- Job: close a drone's electronics bay behind each arm root and hold the thin wall panels around it.
- Datum: body centre at mid height. One corner is described; the other three mirror it.
- Floor and roof plates lie 46 apart. The floor is 2 mm thick and has 3.4 mm holes at (173, 126) and (91.3, 184.3) for 2.9 x 9.5 tapping screws.
- Inner panel faces: x = 177 at the side, y = 203 at the end. Between them run two facets, 2 mm thick, on centre lines (50, 204) to (93, 189) to (134, 169).
- Arm root: a block 46 wide on the 45 degree line, starting 186 out, with a 28 mm cable way.
- A motor loom about 9.5 mm thick passes through and slides a little when the arm folds.
- One facet in the aircraft carries a camera, whose cable and screws enter from inside.
- Load: handling and panel bonding only. Fertiliser mist outside.
- 480 a year.

The part must follow two facets, a side wall, the edge of an end wall and a niche round the arm root, all at full height. Printed in PA12 powder it needs no draft or tool, and 480 a year suits that.

It is a 2 mm wall that lies against the panels' inner faces and steps round the arm block with 0.3 mm of play. The polyurethane sealant that bonds the panels also fills this play, since mist could otherwise pass through it to the loom's hole and into the bay. The faces against the panels are the bonding lands.

The frame is 45.6 high and is screwed down onto the floor, which leaves 0.4 under the roof. A powder print can come out 0.3 mm too tall, and at the full 46 would then hold the roof off the arm roots, which are 46 high too; at 45.6 such a print still has 0.1 to spare. A bead of non-setting sealant under the roof fills the gap, so that the roof still comes off. The height has its own name, FRAME_H, since BODY_H also sets the width of the niche.

The shape is symmetrical about mid height. Turned over it becomes its own mirror image, so one part serves all four corners. For this the two 7 mm screw bosses have 2.3 mm pilot holes, 10 deep, at both ends.

The loom passes a 24 mm hole whose edges are rounded to 0.9 mm, so that they don't cut its wrap. Each facet wall has a 28 x 37 mm window, through which a camera's cable and screws can be reached.

CAD program (build123d, mm):

```python
"""Corner frame. Shuts the body behind a root seat and carries the panels on both sides of it. Turned over, it is its own mirror image."""

import math
from build123d import *

Z = Vector(0, 0, 1)
SIDES = (1, -1)
SEAT_START = 186
SEAT_END = 294
PLATE_T, BODY_H = 2, 46
FRAME_H = BODY_H - 0.4  # a print that comes out too tall must not lift the roof; non-setting sealant fills the gap
SIDE_X = 178
END_Y = 204
FACETS = [(50, END_Y), (93, 189), (134, 169)]
FRAME_WALL, FRAME_PLAY, FRAME_FROM, FRAME_WINDOW, FAIRLEAD_D = 2, 0.3, (42.5, 110), (28, 37), 24
FRAME_BOSS_D, FRAME_BOSSES = 7, [(173, 126), (91.3, 184.3)]


def outline(points, plane=Plane.XY, radius=0):
    with BuildSketch(plane) as sketch:
        with BuildLine():
            Polyline(*points, close=True)
        make_face()
        if radius:
            fillet(sketch.vertices(), radius)
    return sketch.sketch


def polar(r, angle, across=0):
    c, s = math.cos(math.radians(angle)), math.sin(math.radians(angle))
    return r * c - across * s, r * s + across * c


def boss(at, along, d, length, mode=Mode.ADD):
    with Locations(Plane(at, z_dir=along)):
        Cylinder(d / 2, length, align=(Align.CENTER, Align.CENTER, Align.MIN), mode=mode)


def hole(at, along, d, depth):
    boss(at, along, d, depth, Mode.SUBTRACT)


def cross_hole(at, along, d, length):
    hole(Vector(at) - along * length / 2, along, d, length)


def along_facet(a, b):
    return (a[0] + b[0]) / 2, (a[1] + b[1]) / 2, math.degrees(math.atan2(b[1] - a[1], b[0] - a[0]))


def corner_room(inset):
    """A quarter of the room inside the panels, less the niche that the root seat stands in."""
    (x0, y0), (x1, y1) = FACETS[1:]
    niche = [polar(r, 45, s * (BODY_H / 2 + FRAME_PLAY + inset)) for r, s in ((SEAT_START - FRAME_PLAY - inset, 1), (SEAT_START - FRAME_PLAY - inset, -1), (SEAT_END, -1), (SEAT_END, 1))]
    with BuildSketch() as sketch:
        add(outline([(0, 0), (SIDE_X, 0), (SIDE_X, y1 + (SIDE_X - x1) * (y1 - y0) / (x1 - x0)), *FACETS[1::-1], (0, END_Y)]))
        offset(amount=-PLATE_T / 2 - inset, kind=Kind.INTERSECTION)
        add(outline(niche), mode=Mode.SUBTRACT)
        fillet(sketch.vertices(), 0.6)
    return sketch.sketch


with BuildPart() as part:
    with BuildSketch():
        add(corner_room(0))
        add(corner_room(FRAME_WALL), mode=Mode.SUBTRACT)
        with Locations(FRAME_FROM):
            Rectangle(SIDE_X, END_Y, align=Align.MIN, mode=Mode.INTERSECT)
        with Locations(FRAME_BOSSES):
            Circle(FRAME_BOSS_D / 2)
    extrude(amount=FRAME_H / 2, both=True)
    cross_hole((*polar(SEAT_START, 45), 0), Vector(1, 1, 0).normalized(), FAIRLEAD_D, 4 * FRAME_WALL)
    fillet(part.edges(Select.LAST).filter_by(GeomType.CIRCLE), 0.9)  # the arm's loom slides through here
    for x, y, angle in map(along_facet, FACETS, FACETS[1:]):
        with BuildSketch(Plane(Pos(x, y) * Rot(0, 0, angle) * Rot(90, 0, 0))):
            RectangleRounded(*FRAME_WINDOW, 4)
        extrude(amount=PLATE_T + FRAME_WALL, both=True, mode=Mode.SUBTRACT)
    for x, y in FRAME_BOSSES:
        for s in SIDES:
            hole((x, y, s * FRAME_H / 2), -s * Z, 2.3, 10)

result = part.part
```
